A robot carriage runs on two flat rails, 300 a year, each 4,500 mm long and bolted to seats with 36 M20 threads at 125 mm pitch. Measured from the seat's 5 mm high shoulder, against which the rail's inner edge lies, the threads stand at 39.5 mm and the support ends at 61 mm; rollers of 110 mm diameter, 32 mm wide and centred at 101 mm, run above and below the overhang, and side rollers push on the outer edge. One roller presses down with up to 87 kN or up with 65 kN, a side roller with 55 kN, in a dusty foundry; on one side a drive rack also lies against the inner edge.

The rail is both a roller track and a short cantilever, so it needs a hard skin on a tough core. I use tempered 42CrMo4 flat bar, sawn, drilled, induction-hardened along the running edge and ground on its four long faces. As a line contact the roller presses with about 1,460 MPa, too much for the bar as tempered.

The width is 124 mm: the rollers' outer face is at 117 mm, and 7 mm is left beyond it. The roller stands 40 mm outside the support. At 24 mm thickness, with the moment spread over about 120 mm of length, 87 kN × 40 mm gives some 300 MPa. A lifted wheel bends it about as much across the bolt holes.

The holes are 22 mm, so the rail can be cramped to its shoulder before the bolts are tightened. Chamfers of 1.5 mm clear the corner of the shoulder, and lead rollers and wipers on at the ends.

The model, in CadQuery:

```python
"""Rail. Its chamfers clear the shoulder's corner, and lead rollers and felts on at the ends.

x runs outward from the line of the bolts, which is 39.5 mm from the shoulder, y along the rail from its middle, z up from half its thickness.
RAIL_IN (the shoulder) and BOLT_X are measured from the middle of the track, between the two rails.
"""

import cadquery as cq

GRIND = 0.5
RAIL_L = 4500
RAIL_W, RAIL_T, RAIL_IN, RAIL_CHAMFER = 125 - 2 * GRIND, 25 - 2 * GRIND, 283, 1.5
BOLT_X, BOLT_PITCH, BOLT_COUNT = 322.5, 125, 36
BOLTS_Y = [(k - (BOLT_COUNT - 1) / 2) * BOLT_PITCH for k in range(BOLT_COUNT)]  # from the middle of the rail's length
CLEAR = {4: 4.5, 5: 5.5, 6: 6.6, 8: 9, 10: 11, 12: 13.5, 16: 17.5, 20: 22}

result = (
    cq.Workplane("XY")
    .box(RAIL_W, RAIL_L, RAIL_T)
    .translate((RAIL_IN + RAIL_W / 2 - BOLT_X, 0, 0))
    .faces("|Z")
    .edges()
    .chamfer(RAIL_CHAMFER)
    .pushPoints([(0, y) for y in BOLTS_Y])
    .circle(CLEAR[20] / 2)
    .extrude(RAIL_T, both=True, combine="cut")
)
```
